- Valve body of a pool cleaner: a rocking flapper in it shuts two outlets in turn. Suction reaches 0.8 bar.
- Datum: floor on the skirt's axis; z up, tubes lean toward −x. Sizes in mm.
- Skirt: turns round this part; hub bore 99.8, from z 12.4 to 17.2.
- Ring below the hub: pushed up to z 17.6; bore 94.2, with a shoulder at z 14.25 and 95.4 below it.
- Flapper: pivot x −59.1, z 100.2; nose radius 3.5, 25° wedge, 66 long, 41.6 over its stubs, 25° swing.
- Duct piece: sits on slopes of 23.5° and 73.5° meeting at x −69, z 111.4. It opens 6 to 65 and 23 to 73 from there, and has a 2.8 × 6.6 peg hole ending at x −73.5, z 110.9, leaning 45°.
- Inlet cover: enters from below at 71°; barbs at x 14, y ±20, z 67, and a 14 wide tongue behind, catching at z 28.5.
- Half the water enters above the skirt. Sun, chlorine; 50,000 a year.

The flapper only seals if both seats and the notch for its nose agree, so one core should make all three. That makes this a single ASA moulding: two halves on the plane of symmetry, one slide for the chamber at the cover's 71°, and one for the openings in the back.

Walls are 2.6 mm, but the chamber's sides are 3.6 mm above the inlet cover. The largest flat of the side is roughly a 30 mm radius disc, and at 0.8 bar it sees 0.75 × 0.08 × 30² / 2.6² = 8 MPa even if it were 2.6 mm all over, well within ASA.

A 113 mm flange at z 17.6 stands 0.4 mm over the skirt's hub. The neck below it is 94 mm, with a 0.6 mm bead that the ring's shoulder snaps over.

A 34 × 16 mm window in each side brings in the water that shouldn't come under the skirt. Small windows stand where the cover's barbs and tongue land, so that a screwdriver can press them free. A tapered tenon on the ridge centres the duct piece while its cement sets.

The part in build123d (millimetres):

```python
"""Foot."""

from functools import cache
from math import cos, radians, sin, tan
from build123d import *

DRAFT, BORE_DRAFT = 1, 0.6
PLAY = 0.2  # clearance of small moulded faces
BARB = 0.6
RIB_DRAFT = 0.5
SLOPE = 45
STEM_HEIGHT = 36
FLANGE_R, FLANGE_UNDER, FLANGE_TOP, FLANGE_EDGE_R, FLANGE_BLEND = 56.5, 17.6, 21.6, 1.2, 1.5
NECK_R, NECK_END, NECK_BARB_H = 47, 12.4, 1.6
NECK_BORE_R, NECK_FLARE = 42.6, 22
HEAD_HALF, HEAD_EDGE_R, HEAD_TAPER = 26, 3, 0.6
HEAD_WALL, LEDGE, ROOM_EDGE_R = 2.6, 1, 1
NOSE_AT, NOSE_LEAN, NOSE_BULGE = (42.5, 0, 20), 22.5, 10
APEX, ROOF_SLOPE, BACK_SLOPE = (-69, 111.4), 23.5, 73.5
CORE_SLOPE = 71  # the way in and out of the valve chamber
WINDOW_X, WINDOW_Z, WINDOW_R = (-13, 21), (22.5, 38.5), 6
CATCH_X, CATCH_Z, CATCH_FROM_Y = (29, 37), (11, 14.6), 17.5
BLEED_AT, BLEED_D = (14, 54), 2
TENON_X = (-2.5, 4.5)
TENON_W = 3.2
TENON_TOP = 104.8
UPPER_PORT, LOWER_PORT, PORT_HALF, PORT_LEAN = (6, 55), (12, 58), 13, 5.6  # their ends are measured from the pivot along the seats
NOSE_R = 3.5
COVER_TOP = 19.5
HEEL_SILL = 28.5
HEEL_WINDOW_H = 4.4
HEEL_W = 14


def toward(angle):
    """The unit vector in the plane of symmetry that points forward, and down by the angle."""
    return Vector(cos(radians(angle)), 0, -sin(radians(angle)))


STEM = Plane((0, 0, STEM_HEIGHT), x_dir=toward(SLOPE - 90), z_dir=-toward(SLOPE))
NOSE = Plane(NOSE_AT, x_dir=toward(-NOSE_LEAN), z_dir=-toward(90 - NOSE_LEAN))
STEM_SIDE = Plane(STEM.origin, x_dir=STEM.x_dir, z_dir=(0, -1, 0))
CHAMBER_HALF_ANGLE, CHAMBER_SLOPE = (BACK_SLOPE - ROOF_SLOPE) / 2, (BACK_SLOPE + ROOF_SLOPE) / 2
NOSE_CURVE_R = (HEAD_HALF**2 + NOSE_BULGE**2) / (2 * NOSE_BULGE)
FAR = 200


def apex(inset):
    """Where the head's roof and back meet when both are set in by the inset."""
    return Vector(APEX[0], 0, APEX[1]) + toward(CHAMBER_SLOPE) * inset / sin(radians(CHAMBER_HALF_ANGLE))


PIVOT = apex(HEAD_WALL + NOSE_R + PLAY)
CRADLE = Plane(PIVOT, x_dir=toward(CORE_SLOPE - 90), z_dir=-toward(CORE_SLOPE))
HEEL = Plane(Axis(apex(HEAD_WALL), toward(BACK_SLOPE)).intersect(Plane.XY.offset(HEEL_SILL)), x_dir=CRADLE.x_dir, z_dir=CRADLE.z_dir)


def polygon(*points):
    """A face through the points, in either sense."""
    face = Face(Wire.make_polygon(points))
    return face if face.normal_at().Z > 0 else -face


def turned(profile):
    """The solid that a profile of (radius, height) sweeps about z."""
    with BuildPart() as body:
        with BuildSketch(Plane.XZ):
            add(profile)
        revolve(axis=Axis.Z)
    return body.part


def corners(sketch, *points):
    """The sketch's vertices that lie nearest to the points."""
    return [sketch.vertices().sort_by_distance(p)[0] for p in points]


def head_body(inset, side_inset, floor, crown=0):
    """The head's wedge with its bulging nose, set in from the outer faces and cut off below at the floor."""
    tip, below = apex(inset), 40
    with BuildPart() as body:
        with BuildSketch(Plane.XZ) as side:
            rear = tip + toward(BACK_SLOPE) * (tip.Z - floor) / sin(radians(BACK_SLOPE))
            front = tip + toward(ROOF_SLOPE) * (tip.Z - floor) / sin(radians(ROOF_SLOPE))
            Polygon(*((p.X, p.Z) for p in (tip, rear, front)), align=None)
            fillet(corners(side, (tip.X, tip.Z)), NOSE_R + PLAY)
        extrude(amount=HEAD_HALF + 2, both=True, taper=crown)
        spread = below * tan(radians(HEAD_TAPER))
        with BuildSketch(NOSE.offset(-below)):
            with Locations((-NOSE_CURVE_R, 0)):
                Circle(NOSE_CURVE_R - inset + spread)
                Rectangle(FAR, FAR, align=(Align.MAX, Align.CENTER))
            Rectangle(1.5 * FAR, 2 * (HEAD_HALF - side_inset + spread), mode=Mode.INTERSECT)
        extrude(amount=FAR, taper=HEAD_TAPER, mode=Mode.INTERSECT)
    return body.part


def flank_edges(part):
    """The edges round both side faces of a head body, except those on its floor."""
    low = part.bounding_box().min.Z + 0.6
    sides = [f for f in part.faces().filter_by(GeomType.PLANE) if abs(f.normal_at().Y) > 0.99]
    return [e for f in sides for e in f.edges() if e.bounding_box().max.Z > low]


@cache
def head_skin():
    with BuildPart() as skin:
        add(head_body(0, 0, FLANGE_UNDER + 1, crown=DRAFT))
        brow = [e for e in skin.edges() if e.center().X > 0 and e.bounding_box().min.Z > WINDOW_Z[1]]
        fillet(flank_edges(skin.part) + brow, HEAD_EDGE_R)
    return skin.part


@cache
def head_hollow(inset, side_inset):
    """The room within the head's walls, running out below the foot."""
    with BuildPart() as hollow:
        add(head_body(inset, side_inset, 0))
        fillet(flank_edges(hollow.part), ROOM_EDGE_R)
    return hollow.part


@cache
def foot_room():
    """The valve chamber, the wider seat of the inlet cover under it, and the flared bore of the neck."""
    with BuildPart() as room:
        add(head_hollow(HEAD_WALL, HEAD_WALL))
        split(bisect_by=STEM.offset(COVER_TOP), keep=Keep.BOTTOM)
        add(head_hollow(HEAD_WALL, HEAD_WALL + LEDGE))
        flare = FLANGE_UNDER * tan(radians(NECK_FLARE))
        Cone(NECK_BORE_R + flare, NECK_BORE_R, FLANGE_UNDER, align=(Align.CENTER, Align.CENTER, Align.MIN))
    return room.part


def seat_plane(slope, side):
    """The flapper's seat on the roof (1) or the back (-1): x runs away from the pivot, and z out through the wall."""
    outward = toward(slope - side * 90)
    return Plane(PIVOT + outward * (NOSE_R + PLAY), x_dir=toward(slope), z_dir=outward)


def upper_port():
    """An oval through the roof, square to the seat beside the notch and leaning with the flow at its far end."""
    near, far = UPPER_PORT
    with BuildPart() as port:
        for depth in (-0.2, HEAD_WALL + 1):
            lean = PORT_LEAN * depth / HEAD_WALL
            with BuildSketch(seat_plane(ROOF_SLOPE, 1).offset(depth)), Locations(((near + far - lean) / 2, 0)):
                Ellipse((far - lean - near) / 2, PORT_HALF - depth * tan(radians(2 * DRAFT)))
        loft(ruled=True)
    return port.part


def back_openings(reach=2 * HEAD_WALL):
    """The lower port, and under it the window for the inlet cover's latch."""
    near, far = LOWER_PORT
    middle = seat_plane(BACK_SLOPE, -1).from_local_coords(((near + far) / 2, 0))
    with BuildPart() as openings:
        for depth in (-1.5, reach):
            grow = depth * tan(radians(2 * DRAFT))
            with BuildSketch(Plane(middle, x_dir=HEEL.z_dir, z_dir=-HEEL.x_dir).offset(depth)):
                Ellipse((far - near) / 2 + grow, PORT_HALF + grow)
        loft(ruled=True)
        with BuildSketch(Plane(HEEL.origin, x_dir=HEEL.z_dir, z_dir=-HEEL.x_dir).offset(-0.5)):
            Rectangle(HEEL_WINDOW_H, HEEL_W + 1, align=(Align.MIN, Align.CENTER))
        extrude(amount=reach, taper=-RIB_DRAFT)
    return openings.part


def tenon(play):
    """The foot's tenon, which stands on its apex and centres the duct piece."""
    length = 18
    with BuildPart() as peg:
        with BuildSketch(STEM.offset(TENON_TOP + play - length)), Locations((sum(TENON_X) / 2, 0)):
            RectangleRounded(TENON_X[1] - TENON_X[0] + 2 * play, TENON_W + 2 * play, 0.8 + play)
        extrude(amount=length, taper=DRAFT)
        chamfer(peg.faces().sort_by(Axis(STEM.origin, STEM.z_dir))[-1].edges(), 0.4)
    return peg.part


def drafted_plate(outline, thickness, edge_r=0):
    """A plate about z = 0 that thins to both sides of y = 0, as the two mould halves draw it."""
    half = outline.bounding_box().max.Y + 1
    thin, thick = (thickness / 2 + side * half * tan(radians(BORE_DRAFT)) for side in (-1, 1))
    with BuildPart() as plate:
        with BuildSketch():
            add(outline)
        extrude(amount=thickness, both=True)
        with BuildSketch(Plane.YZ):
            Polygon((-half, -thick), (half, -thin), (half, thin), (-half, thick), align=None)
        extrude(amount=FAR, both=True, mode=Mode.INTERSECT)
        if edge_r:
            fillet(plate.edges().filter_by(Axis.Z, reverse=True), edge_r)
        split(bisect_by=Plane.XZ, keep=Keep.BOTTOM)
        mirror(about=Plane.XZ)
    return plate.part


def foot_flange():
    """The skirt's upper flange, and the neck with the bead that the foot ring snaps over."""
    bead = NECK_END + NECK_BARB_H
    neck = turned(polygon((0, NECK_END), (NECK_R - 0.1, NECK_END), (NECK_R + BARB, NECK_END + 1), (NECK_R + BARB, bead - 0.2), (NECK_R, bead), (NECK_R, FLANGE_UNDER + 1), (0, FLANGE_UNDER + 1)))
    with BuildSketch() as outline:
        Circle(FLANGE_R)
    plate = drafted_plate(outline.sketch, FLANGE_TOP - FLANGE_UNDER, FLANGE_EDGE_R)
    with BuildPart() as flange:
        with Locations((0, 0, (FLANGE_TOP + FLANGE_UNDER) / 2)):
            add(plate)
        add(neck)
    return flange.part


@cache
def make_foot():
    """The valve body: one shell with the skirt's flange, both seats and all three catches of the inlet cover."""
    with BuildPart() as foot:
        add([head_skin(), foot_flange()])
        fillet([e for e in foot.edges(Select.NEW) if abs(e.center().Z - FLANGE_TOP) < 1], FLANGE_BLEND)
        add(tenon(0))
        add([foot_room(), upper_port(), back_openings()], mode=Mode.SUBTRACT)

        # On both sides: the inlet window, a bleed hole and the window for the cover's barb
        for side in (1, -1):
            with BuildSketch(Plane.XZ.offset(side * CATCH_FROM_Y)) as openings:
                with Locations((WINDOW_X[0], WINDOW_Z[0])):
                    Rectangle(WINDOW_X[1] - WINDOW_X[0], WINDOW_Z[1] - WINDOW_Z[0], align=Align.MIN)
                fillet(openings.vertices().group_by(Axis.Y)[-1], WINDOW_R)
                with Locations(BLEED_AT):
                    Circle(BLEED_D / 2 - 0.1)
            with BuildSketch(STEM_SIDE.offset(side * CATCH_FROM_Y)), Locations((CATCH_X[0], CATCH_Z[0])):
                Rectangle(CATCH_X[1] - CATCH_X[0], CATCH_Z[1] - CATCH_Z[0], align=Align.MIN)
            extrude(amount=side * 10, taper=-DRAFT, mode=Mode.SUBTRACT)
    return foot.part


result = make_foot()
```
